Design the arm that holds a folding drone's rear left motor and swings 113° forward to stow. Origin: motor axis, arm's underside; x inboard along the arm, z up, in mm. Open, the arm points outboard and 28° tailward of square to the fuselage.

The hinge is a fixed 3.0 steel sleeve. Its axis crosses x 72.5 at z -0.7 and leans 8°, top toward the nose, so that the motor sinks while folding. Along that axis, from that point, a thrust disc faces up at 1.4 and a 6 wide spring stack presses down at 6.7 with 75 N. Within 10 of the axis, the body leaves room only up to 6.9.

A sprung nose, 58° tailward of the inboard line when open, reaches 4.3 up the axis and bears toward it, at radius 5.3 there and raked 12° inward below; we want a click at both ends.

The motor's 13.6 base sits at z 7.2 on three M1.6 screws, 9 circle, one outboard; the 18 bell turns above z 10.5. A cover closes the underside with 1.4 screws at x 13.5, 27.5 and 41.5. Its side tabs need a notch in each wall, x 20.5 to 39.5 and 4.3 high. Three 0.7 wires pass the hinge into the body. Thrust 0.8 N. Yearly need: 100,000.

The leaning hinge decides how this arm is made. ABS moulding gives the pod, the wire channel and the screw bosses in one shot, but a bore at 8° to the pull can't come from a straight core. It is drilled and reamed to 3.05 mm in a jig, with a lead-in at the disc's end.

Only 5.3 mm lies between disc and spring, so the bearing is short. The thrust's moment is small, 0.8 x 72.5 = 58 N mm, and the 75 N spring keeps the eye on its disc.

The beam is 9.6 mm wide, with a ridged top and a 5.6 mm channel open below. Near the hinge the top steps down and the underside steps up, which leaves a neck 6 mm high. The channel narrows to 2.8 mm there to keep its walls thick. Past the neck, a groove in the eye takes the wires round the bore.

The back of the eye is a cone with two notches 113° apart for the click. The motor's deck is 1.1 mm thick, and the pod's rim stops 0.3 mm below the bell.

The part in CadQuery (millimetres):

```python
"""Rear left arm.

Here x runs outboard, against the brief's, so the hinge and the cover's screws lie at negative x; y runs tailward.
The places of motors and pivots are in the aircraft's axes: x to its left, y to its tail, z up.
"""

import math
import cadquery as cq

WALL = 1.2
THIN = 1.1
DRAFT, RIB_DRAFT = 1, 0.6
GAP = 0.1
SMALL_PILOT = 1.1
SMALL_BOSS = 3.2
REAR_MOTOR, REAR_HEADING, REAR_PIVOT = (89, 70, 17.6), 28, (25, 36, 16.9)
REAR_LEAN, REAR_FOLD = 8, -113
ARM_HALF, ARM_HIGH, RIDGE, POD_D, POD_HIGH, DECK = 4.8, 11, 0.8, 18.2, 10.2, 7.2
ARM_SCREWS = (-13.5, -27.5, -41.5)
COVER_BOSS = 2.5
TAB_FROM, TAB_TO, TAB_HIGH = -39.5, -20.5, 4.3
REAR_UNDERSIDE = [(-47.5, 0), (-51.5, 3.9), (-57.5, 3.9), (-64.5, 0.9)]
REAR_NECK, REAR_NECK_TOP = -53.5, 9.9
REAR_ROOT = [(10.6, 0), (14, 4)]  # top of the root about the hinge: radius, rise
REAR_EYE, EYE_D = 6.7, 11  # top of the eye above the hinge's seat
CHANNEL, ARM_ROOF, WIRE_SLOT = 5.6, 1.5, 2.8
SLEEVE_D = 3
SLEEVE_PLAY = 0.05
DISC_FLANGE = 1.4
DISC_HEADING = 180
WIRE_GROOVE, GROOVE_SWEEP = (3.1, 4.15), 180  # round the sleeve in the top of the eye: radii; degrees from the arm's heading
TRACK_R, TRACK_TOP, CLICK_RAKE = 5.3, 4.5, 12  # the cone on the back of the eye, on which the detent's nose slides along a line
LEAF_Z = (0, 4.3)
CLICK_ANGLE, CLICK_DEEP, CLICK_TIP, CLICK_FLANK = -30, 0.5, 0.8, 45
BELL_D = 18
MOUNT_R = 4.5
MOUNT_THREAD = 1.6


def tan(degrees):
    return math.tan(math.radians(degrees))


def polar(radius, degrees):
    return radius * math.cos(math.radians(degrees)), radius * math.sin(math.radians(degrees))


def pad(corners, z0, z1, taper=DRAFT):
    """A block that has its outline (counterclockwise) at z0 and narrows toward z1."""
    inset = abs(z1 - z0) * tan(taper)
    points = [cq.Vector(x, y, 0) for x, y in corners]
    foot, top = [], []
    for k, point in enumerate(points):
        come, go = (point - points[k - 1]).normalized(), (points[(k + 1) % len(points)] - point).normalized()
        inward = cq.Vector(-come.y - go.y, come.x + go.x, 0) * (inset / (1 + come.dot(go)))
        foot.append(point + cq.Vector(0, 0, z0))
        top.append(point + inward + cq.Vector(0, 0, z1))
    sides = [[foot[k - 1], foot[k], top[k], top[k - 1]] for k in range(len(points))]
    faces = [cq.Face.makeFromWires(cq.Wire.makePolygon(outline, close=True)) for outline in (foot, top, *sides)]
    return cq.Solid.makeSolid(cq.Shell.makeShell(faces))


def pin(x, y, d, z0, z1, taper=RIB_DRAFT):
    """A round boss or core pin that has its diameter at z0 and narrows toward z1."""
    high, foot, way = abs(z1 - z0), cq.Vector(x, y, z0), cq.Vector(0, 0, math.copysign(1, z1 - z0))
    if taper:
        return cq.Solid.makeCone(d / 2, d / 2 - high * tan(taper), high, foot, way)
    return cq.Solid.makeCylinder(d / 2, high, foot, way)


def across(profile, half=40):
    """A side profile, run straight through the piece."""
    return cq.Workplane("XZ").polyline(profile).close().extrude(half, both=True)


def turned(profile, angle=360):
    """A profile of (radius, height), revolved about z."""
    return cq.Workplane("XZ").polyline(profile).close().revolve(angle, (0, 0, 0), (0, 1, 0))


# The hinge's seat, seen from the arm; its normal is the hinge's axis.
arm_place = cq.Location(cq.Vector(*REAR_MOTOR), cq.Vector(0, 0, 1), REAR_HEADING)
hinge_plane = cq.Plane(origin=REAR_PIVOT, xDir=(1, 0, 0), normal=(0, -tan(REAR_LEAN), 1))
arm_hinge = arm_place.inverse * cq.Location(hinge_plane)
px, py, _ = (arm_hinge * cq.Location(cq.Vector(0, 0, TRACK_TOP))).toTuple()[0]

# The floor of the wires' groove, level in the arm.
gx, gy, gz = (arm_hinge * cq.Location(cq.Vector(0, 0, REAR_EYE - 1))).toTuple()[0]
groove_floor = cq.Vector(gx, gy, gz - 1.2)


def underside():
    """All that lies under an arm."""
    return across([(40, -50), (40, 0), *REAR_UNDERSIDE, (-110, REAR_UNDERSIDE[-1][1]), (-110, -50)])


def tab_notch():
    notch = across([(TAB_FROM - 0.2, -2), (TAB_TO + 0.2, -2), (TAB_TO, TAB_HIGH), (TAB_FROM, TAB_HIGH)], 30)
    return notch.edges("|Y").edges(">Z").fillet(1)


def eye_relief():
    """The room under the eye for the hinge disc's flange."""
    return pin(0, 0, EYE_D + 1.2, DISC_FLANGE, -4, -30).moved(arm_hinge)


def channel_plan():
    """The wires' channel. It narrows to a slot where the arm is bent most: at the root, and through the rear arm's neck."""
    spine = [(-5, CHANNEL), (REAR_NECK + 8, CHANNEL), (REAR_NECK + 2, WIRE_SLOT), (px, WIRE_SLOT)]
    return [*((x, wide / 2) for x, wide in spine), *((x, -wide / 2) for x, wide in spine[::-1])]


def click_wedge(angle):
    """The detent's nose, which points at the hinge's axis and is raked like the cone that it slides on."""
    foot, spread = LEAF_Z[0] - 1, 3.5 / tan(CLICK_FLANK)
    nose = TRACK_R - CLICK_DEEP - (TRACK_TOP - foot) * tan(CLICK_RAKE)
    apex = nose - CLICK_TIP * (1 / math.cos(math.radians(CLICK_FLANK)) - 1)
    dx, dy = polar(CLICK_TIP * tan(CLICK_FLANK), 90 - CLICK_FLANK)
    section = (
        cq.Workplane("XY", origin=(0, 0, foot))
        .moveTo(apex + dx, dy)
        .threePointArc((nose, 0), (apex + dx, -dy))
        .lineTo(apex + 3.5, -spread)
        .lineTo(apex + 3.5, spread)
        .close()
    )
    rake = cq.Vector(tan(CLICK_RAKE), 0, 1) * (TRACK_TOP - foot)
    wedge = cq.Solid.extrudeLinear(cq.Face.makeFromWires(section.val()), rake)
    return cq.Workplane(obj=wedge).rotate((0, 0, 0), (0, 0, 1), angle)


def click_track():
    """The room round the back of the eye: it leaves a cone about the hinge's axis, with a notch at each of the arm's stops."""
    corners = [(-EYE_D, -EYE_D), (0, -EYE_D), (0, EYE_D), (-EYE_D, EYE_D)]
    room = (
        cq.Workplane(obj=pad(corners, TRACK_TOP, 0, -CLICK_RAKE))
        .rotate((0, 0, 0), (0, 0, 1), REAR_HEADING)
        .cut(pin(0, 0, 2 * TRACK_R, TRACK_TOP, -1, CLICK_RAKE))
    )
    for turn in (0, REAR_FOLD):
        wedge = click_wedge(DISC_HEADING + CLICK_ANGLE - turn)
        room = room.union(wedge.intersect(pin(0, 0, EYE_D + 1, 0, TRACK_TOP + 1, 0)))
    return room.val().moved(arm_hinge)


def wire_groove():
    """From a window over the arm's channel round the sleeve, to the side of the eye that stays inside the fuselage."""
    (inner, outer), start = WIRE_GROOVE, -35
    section = [(inner + GAP / 2, 0), (outer, 0), (outer + GAP, 8), (inner - GAP / 2, 8)]
    ends = pad([polar(r, a) for r, a in ((1, 70), (9, start + 12), (12, 60), (12, 130), (9, GROOVE_SWEEP + 5))], 0, 8, -DRAFT)
    arc = turned(section, GROOVE_SWEEP - start + 15).rotate((0, 0, 0), (0, 0, 1), start)
    return arc.intersect(ends).translate(groove_floor)


def over_root():
    """What is cut from the top of an arm where it enters the fuselage."""
    root = turned([(0, REAR_EYE), *((r, REAR_EYE + z) for r, z in REAR_ROOT), (REAR_ROOT[-1][0], 20), (0, 20)])
    neck = across([(-90, REAR_NECK_TOP), (REAR_NECK - 1.5, REAR_NECK_TOP), (REAR_NECK + 1.5, ARM_HIGH + 2), (-90, ARM_HIGH + 2)], 20)
    return [root.val().moved(arm_hinge), neck.val()]


def arm_channel():
    hub = pin(gx, gy, 2 * WIRE_GROOVE[0] + 0.6, ARM_HIGH, -2)
    channel = (
        cq.Workplane(obj=pad(channel_plan(), -1, ARM_HIGH - ARM_ROOF, RIB_DRAFT))
        .cut(pin(0, 0, POD_D + 4.4, ARM_HIGH + 1, DECK - THIN, 16))
        .cut(hub)
    )
    for over in over_root():
        channel = channel.cut(over.moved(cq.Location(cq.Vector(WALL / 2, 0, -WALL))))
    return channel


def arm_moulding():
    lean = lambda z: ARM_HALF - z * tan(DRAFT)
    side, shoulder = lean(ARM_HIGH), ARM_HIGH - RIDGE / 2
    section = [(lean(-2), -2), (side, shoulder), (0, ARM_HIGH + RIDGE), (-side, shoulder), (-lean(-2), -2)]
    inner = POD_D - 2 * WALL
    arm = cq.Workplane("YZ", origin=(px, 0, 0)).polyline(section).close().extrude(-px - 5)
    arm = arm.edges("|X").edges(">>Z[-2]").fillet(0.5)
    arm = arm.edges("|X").edges(">Z").fillet(2)
    arm = (
        arm.union(pin(0, 0, POD_D, 0, POD_HIGH, DRAFT))
        .cut(underside())
        .cut(pin(0, 0, BELL_D + 1.2, POD_HIGH, ARM_HIGH + 2, -45))
        .union(pin(px, py, EYE_D, -1, ARM_HIGH, DRAFT))
    )
    for room in (*over_root(), eye_relief(), click_track()):
        arm = arm.cut(room)
    # channel for the wires, and the motor's deck
    arm = (
        arm.cut(arm_channel())
        .cut(pin(0, 0, inner, -1, DECK - THIN, DRAFT))
        .cut(pin(0, 0, inner - 0.2, DECK, ARM_HIGH, -DRAFT))
        .cut(tab_notch())
    )
    for x in ARM_SCREWS:
        arm = arm.union(pin(x, 0, SMALL_BOSS + 0.1, ARM_HIGH - 0.2, COVER_BOSS))
    for x in ARM_SCREWS:
        arm = arm.cut(pin(x, 0, SMALL_PILOT, COVER_BOSS, ARM_HIGH - 2.5, 0.3))
    holes = (
        cq.Workplane("XY", origin=(0, 0, DECK + 1))
        .circle(2.1)
        .polarArray(MOUNT_R, 0, 360, 3)
        .circle(MOUNT_THREAD / 2 + 0.1)
        .extrude(-3)
    )
    window = cq.Workplane("XY", origin=(-MOUNT_R - 1, 0, DECK + 1)).rect(3.4, 3.2).extrude(-3).edges("|Z").fillet(0.8)
    return arm.cut(holes).cut(window).cut(wire_groove())


def build_arm():
    top, r = REAR_EYE, (SLEEVE_D + SLEEVE_PLAY) / 2
    # the sleeve's bearing, drilled and reamed on its leaning axis, with a lead-in
    bearing = turned([(0, 0), (r + 0.3, 0), (r + 0.3, DISC_FLANGE), (r, DISC_FLANGE + 0.3), (r, top + 1), (0, top + 1)])
    return arm_moulding().cut(bearing.val().moved(arm_hinge))


result = build_arm()
```
